- Connects a sliding cutter blade to the piston rod behind it and sets the distance between them by hand.
- Datum: the blade's tail face, on the common axis, measured backward. The rod's front face is at 18.6 mm.
- Each face has an M5 × 0.8 thread: 12 mm deep in the blade, 10 mm in the rod.
- An M5 nut, 4 mm thick and 8 mm across flats, locks against each face.
- The blade's slot keeps it from turning. The rod can turn, together with its pistons.
- The blade must shift 2 mm either way from its middle setting.
- Cutting pushes with 735 N. When a brittle gate snaps, the joint is pulled with an estimated 2.8 kN.
- About 1.5 million cycles a year, in plastic dust.
- An open window gives access to a spanner from the side.
- Make 300 per year.

Repeated push and pull decide this part more than the static cut does. It is turned from 42CrMo4, its hexagon is milled, and it is hardened to 40 HRC.

The length is 35.5 mm. In the middle setting 8.9 mm of thread sits in the blade and 8 mm in the rod. With the blade 2 mm forward, 6.9 mm still holds it.

A hexagon 7 mm across flats and 3.5 mm long takes the spanner between the nuts. Both threads are right-handed, so turning the screw alone would not change the distance. For setting, only the blade's nut is slackened: screw and rod then turn together, and the blade shifts 0.8 mm a turn. On each side of the hexagon the thread ends in a neck 3.8 mm in diameter and 2.5 mm long. The necks are the smallest sections, at 2,800/11.34 = 247 MPa under the snap load. Their 0.5 mm root radii keep a sharp corner out of the place where a fatigue crack would start.

The part in build123d (millimetres):

```python
"""Coupling screw. M5 into the blade and into the rod, with a neck on each side of the hexagon, whose front face is z = 0."""

import math
from build123d import *

M5 = 5
LEAD_IN = 0.5
HEX_L = 3.5
HEX_AF = 7
NECK_D, NECK_L, NECK_R = 3.8, 2.5, 0.5  # between its nuts the coupling is pushed and pulled at every cut, so its necks have round roots
COUPLING_FRONT, COUPLING_REAR = 16.5, 15.5


def outline(points, plane=Plane.XY):
    """A face through the points, facing along the plane's normal whichever way they run."""
    area = sum(a[0] * b[1] - a[1] * b[0] for a, b in zip(points, points[1:] + points[:1]))
    with BuildSketch(plane) as sketch:
        Polygon(*(points if area > 0 else points[::-1]), align=None)
    return sketch.sketch


def half_section(points):
    """The (radius, z) section of a turned piece."""
    return outline(points, Plane.XZ)


def groove(radius, root_d, start, width):
    """Section points of a groove in a diameter, toward +z."""
    return [(radius, start), (root_d / 2, start), (root_d / 2, start + width), (radius, start + width)]


def hexagon_blank(across_flats, start, length):
    """Section points of the turned blank of a hexagon, its corners chamfered at 30 degrees."""
    flat, corner = across_flats / 2, across_flats / math.sqrt(3) + 0.05
    drop = (corner - flat) * math.tan(math.radians(30))
    return [(flat, start), (corner, start + drop), (corner, start + length - drop), (flat, start + length)]


def hexagon(across_flats):
    with BuildSketch() as sketch:
        RegularPolygon(across_flats / 2, 6, major_radius=False)
    return sketch.sketch


r, end = M5 / 2, HEX_L + COUPLING_REAR
section = [
    (0, -COUPLING_FRONT), (r - LEAD_IN, -COUPLING_FRONT), (r, LEAD_IN - COUPLING_FRONT), *groove(r, NECK_D, -NECK_L, NECK_L)[:3],
    *hexagon_blank(HEX_AF, 0, HEX_L), *groove(r, NECK_D, HEX_L, NECK_L)[1:], (r, end - LEAD_IN), (r - LEAD_IN, end), (0, end)]
with BuildPart() as screw:
    revolve(half_section(section), Axis.Z)
    fillet([e for e in screw.edges().filter_by(GeomType.CIRCLE) if abs(e.radius - NECK_D / 2) < 0.01], NECK_R)
    extrude(hexagon(HEX_AF), end, both=True, mode=Mode.INTERSECT)

result = screw.part
```
